A robot's elbow screw is driven by a motor standing beside it. This plate joins the two and closes the top of their oil-filled gear room. Datum: screw axis and the plate's top face; the motor is toward −x.
- Above: a round housing foot, 134 mm across, with four M8 threads on a 117 mm circle at 45°.
- A bearing, 100 mm outside, reaches down through the plate and must be centred by it.
- Motor on the top face at x −140: spigot 130 mm, four M10 on a 165 mm circle at 45°, 30 kg, 44 N m peak.
- Below: a gear of 165 mm diameter on the screw axis, its upper face at −31 mm.
- The gear room's cover hangs on M6 screws at (91, 0), (0, ±91) and (−207, ±36).
- Oil is filled from above, through an M10 × 1 thread.
- 200 a year.

What matters most is the 140 mm between the two axes, because it sets the gears' mesh. I cut the blank from 6061-T6 plate and mill outline, bearing seat and motor seat in one set-up, so no second clamping can shift them.

The plate is 25 mm thick. That leaves 6 mm to the gear below, gives the M10 and M6 screws full threads in aluminium, and keeps the standing motor stiff. Between the two seats a web of 140 − 50 − 65 = 25 mm remains.

The four M8 screws into the housing come from below, right over the gear. Their 8 mm heads would foul it, so they sit in counterbores 9 mm deep.

The outline is a 101 mm radius round the screw and two 25 mm corners beyond the motor, joined by tangents, which takes in all the cover's screws. The filler thread is at (−54, 70), clear of both the housing foot and the motor's flange.

The part in CadQuery (millimetres):

```python
"""Gear plate."""

import math
import cadquery as cq

LEAD_IN = 0.5
CLEAR = {3: 3.4, 4: 4.5, 5: 5.5, 6: 6.6, 8: 9, 10: 11, 12: 13.5, 16: 17.5, 20: 22}
SINK = {4: 8, 5: 9.5, 6: 11, 8: 15, 10: 18, 12: 20, 16: 26, 20: 33}
ELBOW_THRUST = (30, 100, 38)
GEAR_PLATE_FILLER = (-54, 70)
BARREL_PCD = 117
ELBOW_MOTOR_X = -140
GEAR_PLATE_T = 25
GEAR_PLATE = [(0, 0, 101), (-192, 54, 25), (-192, -54, 25)]
GEAR_COVER_SCREWS = [(91, 0), (0, 91), (0, -91), (-207, 36), (-207, -36)]
MAIN_FLANGE = dict(spigot=130, pcd=165, first=45)


def polar(radius, angle, about=(0, 0)):
    a = math.radians(angle)
    return about[0] + radius * math.cos(a), about[1] + radius * math.sin(a)


def ring(pcd, count, start=0, about=(0, 0)):
    return [polar(pcd / 2, start + 360 * k / count, about) for k in range(count)]


def belt(circles):
    """Arcs and tangents round circles (u, v, radius), anticlockwise."""
    circles = [((u, v), r) for u, v, r in circles]
    pairs = list(zip(circles, circles[1:] + circles[:1]))
    leave = [
        math.degrees(math.atan2(b[1] - a[1], b[0] - a[0]) - math.acos((ra - rb) / math.dist(a, b)))
        for (a, ra), (b, rb) in pairs
    ]
    first, radius = circles[0]
    sketch = cq.Workplane("XY").moveTo(*polar(radius, leave[-1], first))
    for k, ((a, ra), (b, rb)) in enumerate(pairs):
        turn = (leave[k] - leave[k - 1]) % 360
        sketch = sketch.threePointArc(polar(ra, leave[k - 1] + turn / 2, a), polar(ra, leave[k], a))
        sketch = sketch.lineTo(*polar(rb, leave[k], b))
    return sketch.close()


def seat(body, d, at=(0, 0)):
    """A fitted bore with its lead-in chamfer."""
    return body.pushPoints([at]).cskHole(d, d + 2 * LEAD_IN, 90)


def motor_screws(flange, about=(0, 0)):
    return ring(flange["pcd"], 4, flange["first"], about)


motor = (ELBOW_MOTOR_X, 0)
plate = belt(GEAR_PLATE).extrude(-GEAR_PLATE_T)
plate = seat(plate, ELBOW_THRUST[1])
plate = seat(plate, MAIN_FLANGE["spigot"], motor)
plate = (
    plate
    .pushPoints(motor_screws(MAIN_FLANGE, motor)).hole(10)
    .pushPoints(GEAR_COVER_SCREWS).hole(6)
    .pushPoints([GEAR_PLATE_FILLER]).hole(10)  # M10 x 1
)

# Counterbored holes for cap screws.
plate = (
    plate.faces("<Z").workplane(origin=(0, 0, 0))
    .pushPoints(ring(BARREL_PCD, 4, 45))
    .cboreHole(CLEAR[8], SINK[8], GEAR_PLATE_T - 16)
)

result = plate
```
